- Outer shell of a freezer's foam-filled door, seen and wiped with water and 70% ethanol.
- Datum: centre of the front; x toward the hinges, z up, depth d backward.
- Rear: a plastic frame, 1,110 × 1,520 mm, closes the door at d = 102. Its 15 mm leg slips inside the skin.
- Hinge edge: M8 screws at z = 645.5 and −594.5, d = 41 and 71. A 12 mm cable in a grommet (25 mm hole) at z = −725, d = 66.
- Latch edge: M8 screws at z = 134 and 239, d = 41 and 71. A 12 mm plunger passes at z = 70, d = 61.
- Front: M4 clinch nuts (5.4 mm holes) for a controller at x = −530 and −280, z = −6 and 254. The same cable and grommet at x = −425, z = 30.
- Steel plates 8 mm thick behind the edges take the M8 threads. Latch load: about 1,080 N, estimated.
- 1,500 a year.

Hinges, latch, controller and cable all fasten to this one shell, so it is a single pan with every hole cut in the flat. At 1,500 a year, laser cutting and folding avoid a press tool more than 1.5 m long. Galvanised steel with white powder coat stands up to washing.

The sheet is only 1 mm thick because the foam bonds to it and stiffens it. The M8 screws pass through 9 mm holes into the 8 mm plates behind, so the latch and hinge loads are clamped into those and do not hang on the thin sheet.

The walls are 102 mm deep and end without a lip, since a lip would block the frame's leg. At the corners each wall runs on a little past its fold, which leaves a gap of about 0.2 mm to hold back the rising foam. That run-on starts behind the folds, so at each of the four front corners the sheet leaves a hole about 1 mm square, through which foam would come out on the seen face. After powder coating, each hole is filled from inside with a dab of white neutral-cure silicone, which stands up to water and ethanol. It is wiped smooth in front and left to set for a day before the door is foamed.

The plunger has a 14 mm hole, 1 mm clear all round.

The model, in OpenSCAD:

```openscad
// Door skin, drawn lying on its front: from the datum, x runs toward the latch edge, y up and z backward.

$fn = 96;

WIDTH = 1110;
CAB_H = 1520;
SKIN = 1;
FRAME_T = 3;
BOLT_PITCH = 30;
GROMMET_D = 25;
GASKET_H = 14;
SQUEEZE = 3;
DOOR_BACK = SQUEEZE - GASKET_H;
DOOR_FRONT = -116;
DOOR_T = DOOR_BACK - FRAME_T - DOOR_FRONT;
HINGE_Z = 620;
LEAF_H = 50;
LEAF_BOLTS = 60;
CABLE_OUT = [-50, -725];  // through the door's hinge edge (y, z)
CABLE_IN = [-425, 30];    // through the door's front (x, z)
PIVOT = [-55, 30];
DETENT_R = 40;
LATCH_BOLTS = [104, 209];
BOX_W = 350;
BOX_T = 44;
BOX_Z = 124;
BOX_X = -WIDTH / 2 - BOX_T - 1 + BOX_W / 2;
BOX_SCREWS = [for (x = [-105, 145], y = [-130, 130]) [x, y]];
BOTH = [-1, 1];

PAIR = [for (s = BOTH) s * BOLT_PITCH / 2];
LEAF_Z = LEAF_H / 2 + 0.5;
LATCH_Y = -60;

// Rotations that lay a hole along x or y.
ALONG_X = [0, 90, 0];
ALONG_Y = [90, 0, 0];

module pierce(d, places, way, reach = 4) {
    for (p = places)
        translate(p) rotate(way) cylinder(d = d, h = 2 * reach, center = true);
}

// Section of the bend between floor and wall, in x, z; e is the wall's outer face.
module bend(e, t) {
    step = 360 / $fn;
    polygon(concat(
        [[e - 3 * t, 0]],
        [for (a = [-90 : step : 0]) [e - 2 * t + 2 * t * cos(a), 2 * t + 2 * t * sin(a)]],
        [[e, 3 * t], [e - t, 3 * t]],
        [for (a = [0 : -step : -90]) [e - 2 * t + t * cos(a), 2 * t + t * sin(a)]],
        [[e - 3 * t, t]]
    ));
}

// A folded pan with four walls of height h.
module pan(w, d, t, h) {
    edge = [w / 2, d / 2];
    flat = [for (e = edge) e - 2 * t];
    translate([-flat[0], -flat[1], 0]) cube([2 * flat[0], 2 * flat[1], t]);
    for (k = [0 : 3]) {
        e = edge[k % 2];
        a = flat[(k + 1) % 2];
        ear = a + 0.85 * t;  // ears close the corners behind the folds; silicone fills the holes in front of them
        rotate([0, 0, 90 * k]) {
            rotate([90, 0, 0]) linear_extrude(2 * a, center = true) bend(e, t);
            translate([e - t, -ear, 2 * t]) cube([t, 2 * ear, h - 2 * t]);
        }
    }
}

// Takes places given in the datum's x and z, with y = d - 116, to the skin, which lies on its front face.
module skin_from_cabinet() {
    translate([0, 0, -DOOR_FRONT]) rotate([90, 0, 180]) children();
}

DOOR_HINGES = [for (s = BOTH, p = PAIR)
    [WIDTH / 2 - SKIN, -LEAF_BOLTS + p, s * HINGE_Z + LEAF_Z]];
DOOR_BACKINGS = [for (z = LATCH_BOLTS, p = PAIR)
    [SKIN - WIDTH / 2, LATCH_Y + p, PIVOT[1] + z]];

difference() {
    pan(WIDTH, CAB_H, SKIN, DOOR_T);
    skin_from_cabinet() {
        pierce(9, concat(DOOR_HINGES, DOOR_BACKINGS), ALONG_X);
        pierce(GROMMET_D, [[WIDTH / 2, CABLE_OUT[0], CABLE_OUT[1]]], ALONG_X);
        pierce(GROMMET_D, [[CABLE_IN[0], DOOR_FRONT, CABLE_IN[1]]], ALONG_Y);
        pierce(5.4, [for (p = BOX_SCREWS) [BOX_X + p[0], DOOR_FRONT, BOX_Z + p[1]]], ALONG_Y);
        pierce(14, [[-WIDTH / 2, PIVOT[0], PIVOT[1] + DETENT_R]], ALONG_X);
    }
}
```
